This is the output of a robot joint: it connects the driven link to the hub in the main bearing, through the fixed link's 82 mm opening.

Datum: the end face toward the driven link, z = 0, rearwards positive.

- Driven link: bore 52 mm, 4 mm deep, with a floor to seal against and a relieved mouth. Five M6 screws and, at the top, a 6 mm dowel on a 67 mm circle.
- Fixed link: its wall begins at z = 19.5.
- Bearing hub: a 36 mm spigot entering from the rear. Between this part and the hub's face at z = 45.5 lies a 2.5 mm steel ring, which backs the bearing's inner race. Joint face at z = 43, against that ring; through it pass twelve M3 screws on 43 mm and, on the same circle, two 3 mm dowels at 15° and 195°.
- A lip seal for a 52 mm shaft sits at z = 38 to 42. This part enters it from the front. A hard steel ring, 49 mm inside, forms the seal's track.
- A 10 mm cable bundle passes through the middle.
- Loads: 80 N m of torque, with 2,480 N across at z = 4 and 2,300 N along the axis in a fall.
- Low mass. The zero position must be visible from outside. 500 a year.

The rear end must pass a 52 mm seal, so the shape is an 80 mm flange on a 50 mm neck. It is turned from 7075 bar.

The neck is hollowed to 45 mm between z = 11 and 32, which saves about 34 g. The thinnest place is near z = 32, at 49 mm outside. There the fall bends it with 2,480 x 28 mm = 69 N m; over a section modulus of 3,380 mm³ that is 21 MPa.

Behind the hollow the wall thickens inwards to the 36 mm socket, to hold twelve M3 threads 7 mm deep. Two jig-bored dowel holes fix the angle to the hub.

The flange is 7 mm thick, all of it thread for the M6 screws. Two face grooves, 2 mm deep, hold 2.5 mm O-rings, squeezed 20% by the link. The 22 mm mouth and 19 mm throat clear the cables. A 3 mm index hole on top of the rim marks zero.

The part in CadQuery (millimetres):

```python
"""Output flange."""

import math
import cadquery as cq

SLIP = 0.03
LEAD = 0.5
BREAK = 0.3
SHRINK = 0.05
PITCH = {2: 0.4, 2.5: 0.45, 3: 0.5, 5: 0.8, 6: 1}
DOWEL = 3
DOWEL_DEPTH = 4.2


def polar(radius, angle):
    return radius * math.cos(math.radians(angle)), radius * math.sin(math.radians(angle))


def circle_of(diameter, count, start=0, step=None):
    return [polar(diameter / 2, start + k * (step or 360 / count)) for k in range(count)]


SHIM = 0.5
BEARING_AT = 9
BEARING_SEAT = BEARING_AT - SHIM
PROJECTION, HUB_D, HUB, ROOT_D, ROOT, FLANGE_D, FLANGE, NECK_D, NECK_FILLET = 37, 52, 4, 54, 1, 80, 7, 50, 2
COLLAR_AT, MOUTH_D, MOUTH, THROAT_D, INDEX_D, INDEX = 29, 22, 6.5, 19, 3, 2  # the index hole on top of the rim marks zero
FLANGE_HOLES, FLANGE_HOLE = circle_of(67, 6, 90), 6  # to the driven link, which the h7 hub centres: the top one is H7 for a dowel, five are M6
FACE_RINGS = (42.5, 32.5)
FACE_GROOVE = 3
FACE_DEPTH = 2
SOCKET_D, SOCKET_FLOOR, HOLLOW_D, HOLLOW_FROM, HOLLOW_TO = 36, 9, 45, 11, 32  # the neck is hollow
HUB_SCREWS = circle_of(43, 12)
HUB_DOWELS = circle_of(43, 2, 15)
HUB_THREAD = 7
CLAMP, COLLAR_BORE = 2.5, 49  # a steel ring between neck and bearing hub backs the inner race; the collar is the neck seal's track
OUTPUT_LENGTH = PROJECTION + BEARING_SEAT - CLAMP
OUTPUT_OUTSIDE = [(HUB_D - SLIP, 0, LEAD), (HUB_D - SLIP, HUB - ROOT), (ROOT_D, HUB - ROOT, BREAK), (ROOT_D, HUB), (FLANGE_D, HUB, LEAD),
                  (FLANGE_D, HUB + FLANGE, LEAD), (NECK_D, HUB + FLANGE, -NECK_FILLET), (NECK_D, COLLAR_AT), (COLLAR_BORE + SHRINK, COLLAR_AT),
                  (COLLAR_BORE + SHRINK, OUTPUT_LENGTH, BREAK)]
OUTPUT_INSIDE = [(MOUTH_D, 0, LEAD), (MOUTH_D, MOUTH), (THROAT_D, MOUTH, BREAK), (THROAT_D, SOCKET_FLOOR, BREAK), (SOCKET_D, SOCKET_FLOOR), (SOCKET_D, OUTPUT_LENGTH, LEAD)]


def half_section(outside, inside):
    """The section of a turned piece, with its chamfers and radii, ready to revolve about z."""
    corners = [*outside, *reversed(inside)]
    points = [(c[0] / 2, c[1]) for c in corners]
    section = cq.Sketch().polygon([*points, points[0]])
    for d, z, size in (c for c in corners if len(c) == 3):
        corner = section.reset().vertices(cq.selectors.NearestToPointSelector((d / 2, z, 0)))
        section = corner.chamfer(size) if size > 0 else corner.fillet(-size)
    return section.reset()


def band(bore, outside, start, end):
    return cq.Workplane(origin=(0, 0, start)).circle(outside / 2).circle(bore / 2).extrude(end - start)


flange = (
    cq.Workplane("XZ")
    .placeSketch(half_section(OUTPUT_OUTSIDE, OUTPUT_INSIDE))
    .revolve(360, (0, 0, 0), (0, 1, 0))
    .cut(band(SOCKET_D - 1, HOLLOW_D, HOLLOW_FROM, HOLLOW_TO))
)
for mean in FACE_RINGS:
    flange = flange.cut(band(mean - FACE_GROOVE, mean + FACE_GROOVE, 0, FACE_DEPTH))

front = cq.Workplane(cq.Plane(origin=(0, 0, HUB), xDir=(1, 0, 0), normal=(0, 0, -1)))
flange = (
    flange.copyWorkplane(front)
    .pushPoints([(x, -y) for x, y in FLANGE_HOLES])
    .cskHole(FLANGE_HOLE, FLANGE_HOLE + 2 * BREAK, 90, FLANGE)
)

index_hole = (
    cq.Workplane("XZ", origin=(0, FLANGE_D / 2 - INDEX, HUB + FLANGE / 2))
    .circle(INDEX_D / 2)
    .extrude(-2 * INDEX)
)
flange = flange.cut(index_hole)

rear = cq.Workplane("XY", origin=(0, 0, OUTPUT_LENGTH))
flange = (
    flange.copyWorkplane(rear)
    .pushPoints(HUB_SCREWS)
    .hole(3, HUB_THREAD)
    .copyWorkplane(rear)
    .pushPoints(HUB_SCREWS)
    .hole(3 - PITCH[3], HUB_THREAD + 2 * PITCH[3])
    .copyWorkplane(rear)
    .pushPoints(HUB_DOWELS)
    .hole(DOWEL, DOWEL_DEPTH)
)

result = flange
```
